Inside a flooded, towed sea vehicle, this cross wall holds the front of a hydraulic ram unit, which pushes with 7.9 kN and pulls with 6.5 kN along its axis. Take that axis as datum. The wall is welded between side plates whose inner faces are 121.2 mm either side, from 87 below to 178 above. It must clear a top panel (inside 124.1 mm either side, 266 up, corner radius 68) and a belly panel (160 down, radius 53). The unit has a 110 mm pilot in a 3 mm insulating ring, six M6 screws in 8 mm sleeves on a 140 mm circle, two of them level with the axis, and six 8.5 mm screw heads between them. These M6 screws hold its aluminium front cap, 152 mm across and 47 mm thick inside a 13 mm rim, against the back of the wall. An 89 mm logger lies 193 above and lifts out upward; its collar takes M6 screws at ±50, 148 up. Cable grommets for 32 mm holes sit at ±92, 118 up, and M8 zinc anodes at ±82, 102 down. Five a year.

The ram's push tries to pull the unit off the wall, so bending between the side plates sizes it. Count the welded edges as hinged. Half of 7.9 kN acts at least 51 mm from each side plate: 202 N m. Across the middle, the holes and the slot leave only 94 mm of the 265 mm welded height, and a 6.35 mm plate alone would see 320 MPa there, over the 205 MPa yield of 316. So the unit's front cap, which is far stiffer, has to carry the bending across the pilot hole. About the middle, half the push has a moment of 3.95 kN x 121 mm = 479 N m. On each side one screw at 70 mm holds it with 4.6 kN and two at 35 mm with 2.3 kN each; an M6 A4-70 screw yields at 9 kN. The plate is then worst at these inner screws: 3.95 kN x 86 mm less 4.6 kN x 35 mm leaves about 180 N m on 140 mm of height, or 190 MPa. It holds, but with little to spare, and only with all six screws tight. 316 welds to the frame and stands sea water.

Everything is a flat outline with holes, so it is laser-cut in one go. The pilot hole is 116.4 mm, for the insulating ring with a little play. The screw holes are 8.4 mm for the sleeves, and 12 mm holes between them clear the screw heads.

The logger gets a slot instead of a hole, 91.9 mm wide and open at the top, so it can be lifted straight out. About 70 mm of plate remains between the slot and the nearest hole of the unit. The outline stays at least 1 mm inside the panels. Two 28 mm holes lie low in the plate.

The model, in FreeCAD:

```python
"""Thrust bulkhead. The logger (CTD) passes through a slot that is open at the top.
x runs across, y up and z forward from the face that the unit seats on; the unit's axis lies at x = 0, y = 302."""

import math
import FreeCAD as App
import Part
from FreeCAD import Vector

T2 = 1.9
T5 = 4.76
T6 = 6.35
CLEAR = {3: 3.4, 4: 4.5, 5: 5.5, 6: 6.6, 8: 9, 10: 11}
HALF = 126
BELLY = 140
BACK = 570
BACK_R = 70
BELLY_R = 55
LIP = 20
PANEL_GAP = 1
SIDE_T = T5
SIDE_HIGH = BACK - BACK_R - LIP
INNER = HALF - SIDE_T
WING_Z, LEVER = 402, 100
UNIT_Z = WING_Z - LEVER
ANODES = [(-82, 200), (82, 200)]
ISOLATOR = 3
SLEEVE_HOLE = 8.4
CABLE_WAYS, CABLE_WAY = [(-92, 420), (92, 420)], 32
CASE_PCD = 140
CASE_HEAD_HOLE = 12
PILOT_D = 110
CTD_D = 88.9
CTD_Z = 495
CTD_ROOM = 3
COLLAR_SCREWS = [(-50, -45), (50, -45)]


def ring_of(pcd, count, start=0):
    return [(pcd / 2 * math.cos(math.radians(start + 360 * k / count)), pcd / 2 * math.sin(math.radians(start + 360 * k / count))) for k in range(count)]


CASE_SCREWS, UNIT_SCREWS = ring_of(CASE_PCD, 6, 30), ring_of(CASE_PCD, 6)


def holes(d, points, up=0):
    return [Part.makeCylinder(d / 2, T6 + 2, Vector(x, y + up, -1)) for x, y in points]


def bulkhead_outline():
    """It fills the top panel, and is narrower from the side plates down."""
    wide = HALF - T2 - PANEL_GAP
    top = BACK - T2 - PANEL_GAP
    step = SIDE_HIGH + PANEL_GAP
    low = BELLY + T2 + PANEL_GAP
    top_r = BACK_R - T2
    low_r = BELLY_R - T2

    def lines(*points):
        return Part.makePolygon([Vector(x, y, 0) for x, y in points]).Edges

    def corner(r, x, y, start):
        return [Part.makeCircle(r, Vector(x, y, 0), Vector(0, 0, 1), start, start + 90)]

    edges = lines((low_r - INNER, low), (INNER - low_r, low))
    edges += corner(low_r, INNER - low_r, low + low_r, 270)
    edges += lines((INNER, low + low_r), (INNER, step), (wide, step), (wide, top - top_r))
    edges += corner(top_r, wide - top_r, top - top_r, 0)
    edges += lines((wide - top_r, top), (top_r - wide, top))
    edges += corner(top_r, top_r - wide, top - top_r, 90)
    edges += lines((-wide, top - top_r), (-wide, step), (-INNER, step), (-INNER, low + low_r))
    edges += corner(low_r, low_r - INNER, low + low_r, 180)
    return Part.Face(Part.Wire(edges))


plate = bulkhead_outline().extrude(Vector(0, 0, T6))

slot_w = CTD_D + CTD_ROOM
slot = Part.makeBox(slot_w, BACK - CTD_Z, T6 + 2, Vector(-slot_w / 2, CTD_Z, -1))
slot = slot.fuse(Part.makeCylinder(slot_w / 2, T6 + 2, Vector(0, CTD_Z, -1))).removeSplitter()
plate = plate.cut(slot)

cuts = holes(PILOT_D + 2 * ISOLATOR + 0.4, [(0, 0)], UNIT_Z)
cuts += holes(CASE_HEAD_HOLE, CASE_SCREWS, UNIT_Z)
cuts += holes(SLEEVE_HOLE, UNIT_SCREWS, UNIT_Z)
cuts += holes(CLEAR[6], COLLAR_SCREWS, CTD_Z)
cuts += holes(CABLE_WAY, CABLE_WAYS)
cuts += holes(CLEAR[8], ANODES)
cuts += holes(28, [(-36, 185), (36, 185)])
plate = plate.cut(Part.makeCompound(cuts))

result = plate.removeSplitter()
Part.show(result)
```
